- Joins the lower and upper link of a folding leg at the knee, in a very small hopping robot.
- Datum: the knee's film hinge line at x = 0, with the link on the -x side. The leg is 9 mm wide.
- A 0.023 mm film runs from the link across the hinge and ends at x = 0.7 mm. One tab is bonded on each face of it.
- The inner tab is also bonded flat to the matching tab of the other link.
- The link's edge is toothed: on the second and fourth fifths of the width it ends 0.15 mm from the hinge line, elsewhere 0.3 mm. The film needs 0.3 mm free between the nearest edges.
- The knee passes up to 0.95 N mm, which tries to peel the bond from one end of the 9 mm.
- 80 a year.

The tab clamps the film's end and gives the two links a face to bond on. It is a strip of phenolic laminate, 0.122 mm thick and as wide as the leg. Its body runs from 0.3 to 0.7 mm beyond the hinge line, level with the film's end. Three teeth reach back to 0.15 mm, opposite the link's notches, and leave the film its 0.3 mm.

A strip this narrow is enough because the load acts along its 9 mm. Counting only the 0.4 mm body, the moment gives 0.95 × 6 / (0.4 × 9²) = 0.18 MPa at the ends of the bond. More length would add mass and make the knee stand out further.

Nobody could place a piece of 0.55 by 9 mm by hand to this accuracy. It is laser-cut within a whole layer, pressed with the stack, and only then cut free.

The part in CadQuery (millimetres):

```python
"""Wide knee tab."""

import cadquery as cq

CARBON = 0.122
WIDE = 9
TAB = 0.7  # knee tabs
TEETH = 5  # teeth and notches along a hinge
TOOTH_GAP, NOTCH_GAP = 0.15, 0.3  # from the hinge line to a tooth's tip and to a notch's floor; the film bends between the tips of the teeth


def castellate(width, edge, way, odd):
    """The teeth of one side of a hinge at x = edge, on a plate that lies toward way: the odd or the even ones."""
    pitch = width / TEETH
    return (
        cq.Workplane("XY")
        .pushPoints([(edge + way * (TOOTH_GAP + NOTCH_GAP) / 2, (k + 0.5) * pitch - width / 2) for k in range(0 if odd else 1, TEETH, 2)])
        .rect(NOTCH_GAP - TOOTH_GAP, pitch)
        .extrude(CARBON)
    )


width = WIDE

tab = (
    cq.Workplane("XY")
    .center((NOTCH_GAP + TAB) / 2, 0)
    .rect(TAB - NOTCH_GAP, width)
    .extrude(CARBON)
    .union(castellate(width, 0, 1, odd=True))
)

result = tab
```
